A small electric load carrier has two lengthwise frame tubes under its deck, 30 mm high, with inner faces 398 mm apart. Four cross members tie them together. One design should serve all four places. Positions are from the vehicle's centre line.
- Weld to both lengthwise tubes, level with their tops.
- Take M5 screws from above: at ±100 mm for deck pillars in three places, at ±154 mm for a payload rail in the fourth. 
- In the front place, two posts stand under the member at ±45 mm, and a damper pushes up at ±88 mm with 2.2 kN on a bump.
- Spray reaches it from below.
- 400 a year.

The front place sets the strength. Between post and end, 2.2 kN × 43 × 111 / 154 gives 68 N m. A 30 × 30 × 2 mm box tube in S235 carries that at about 40 MPa, and its height matches the lengthwise tubes, so the tops come level without packing. It is sawn square to 398 mm and powder coated with the frame.

A 2 mm wall holds barely two and a half turns of an M5 thread, and no nut can be held inside a closed tube. The top wall therefore has 7 mm holes for blind rivet nuts. Each has a 0.5 mm chamfer, so that the nut's small countersunk head sits flush under pillar or rail.

All four holes, at ±100 and ±154 mm, are drilled in every tube. Each place uses only one pair, but the shop saws and stocks a single piece. A spare pair left open lets in spray that drips back off the deck, which finds no drain and rusts the tube from within. After coating, each spare 7 mm hole is therefore shut with a closed-end M5 rivet nut with the same small countersunk head, which stays flush under the payload rail. That adds two nuts to each tube.

The model, in OpenSCAD:

```openscad
// Cross tube.

$fn = 96;
eps = 0.01;

SIDES = [-1, 1];  // left, right
RIVET_HOLE = 7;  // blind rivet nut M5 with a small countersunk head
LEAD_IN = 0.5;
RAIL_Y = 214;
CROSS_SCREW_Y = 154;
DECK_SCREW_Y = 100;
TUBE = 30;
TUBE_WALL = 2;
HALF = TUBE / 2;
INNER_Y = RAIL_Y - HALF;

module rounded_square(size, r) {
    offset(r = r) square(size - 2 * r, center = true);
}

// The chamfer at the mouth of a bore that goes down from the origin.
module lead_in(d) {
    translate([0, 0, -2 * LEAD_IN])
        cylinder(h = 2 * LEAD_IN + eps, r1 = d / 2 - LEAD_IN, r2 = d / 2 + LEAD_IN + eps);
}

// Box tube along x, with holes for rivet nuts in its top wall.
module tube(start, end, nuts = [], size = TUBE, wall = TUBE_WALL) {
    difference() {
        translate([start, 0, 0])
            rotate([90, 0, 90])
                linear_extrude(end - start)
                    difference() {
                        rounded_square(size, 2 * wall);
                        rounded_square(size - 2 * wall, wall);
                    }
        for (x = nuts)
            translate([x, 0, 0]) {
                cylinder(h = size / 2 + eps, d = RIVET_HOLE);
                translate([0, 0, size / 2]) lead_in(RIVET_HOLE);
            }
    }
}

tube(
    start = -INNER_Y,
    end = INNER_Y,
    nuts = [for (side = SIDES, y = [DECK_SCREW_Y, CROSS_SCREW_Y]) side * y]  // closed-end rivet nuts shut the pair that a place doesn't use
);
```
